Between a valve's turning spindle and its sliding stem we want a small bearing piece. It lies in a round seat in the stem's end, 24 mm wide and 4 mm deep, and the spindle's flat, hardened foot turns on it, 2 mm above the stem's end. The spindle has about 0.5 mm of sideways freedom and may stand slightly out of square. The push reaches 100 kN at the end of closing, at hand speed, in grease, and the drag has to stay low because a person turns the wheel. One goes into each valve, 400 a year.

A flat face would rub near its rim as soon as the spindle leaned. A crown keeps the contact near the middle, where the friction has a short lever. With a 500 mm radius, 100 kN spreads over a spot about 14 mm across and peaks near 1,000 MPa.

That pressure calls for bearing steel: 100Cr6, turned from bar, hardened to 60 HRC, then ground on back and crown.

The button is 23.7 mm across, so it drops into its seat by hand, and 6 mm thick to fill the 4 mm depth and stand 2 mm proud. The back is flat and spreads the load on the softer stem: 100 kN over 405 mm² inside the chamfer is about 250 MPa. Both edges have 0.5 mm chamfers, well outside the contact spot.

The model, in OpenSCAD:

```openscad
// Thrust button. The spindle's hardened foot turns on its crown, in grease.
//
// Drawn upside down: the middle of the crown is the origin, and the back lies above it. In the valve the crown faces up.

$fn = 96;

PLAY = 0.3;         // on the diameter of what is only located
BUTTON_SEAT = 24;   // the seat's width
BUTTON_SINK = 4;    // the seat's depth
BUTTON_PROUD = 2;   // the button's height above the stem's end
BUTTON_EDGE = 0.5;  // its chamfer
CROWN_R = 500;      // radius of the crown
CROWN_STEPS = 16;   // segments from the axis to the rim

r = (BUTTON_SEAT - PLAY) / 2;
back = BUTTON_PROUD + BUTTON_SINK;

// Height of the crown at x from the axis.
function crown(x) = CROWN_R - sqrt(CROWN_R^2 - x^2);

// where the crown runs out into the 45 degree edge
reach = CROWN_R + r - BUTTON_EDGE;
rim = (reach - sqrt(2 * CROWN_R^2 - reach^2)) / 2;

rotate_extrude()
    polygon([
        for (i = [0:CROWN_STEPS]) let (x = rim * i / CROWN_STEPS) [x, crown(x)],
        [r, BUTTON_EDGE],
        [r, back - BUTTON_EDGE],
        [r - BUTTON_EDGE, back],
        [0, back]
    ]);
```
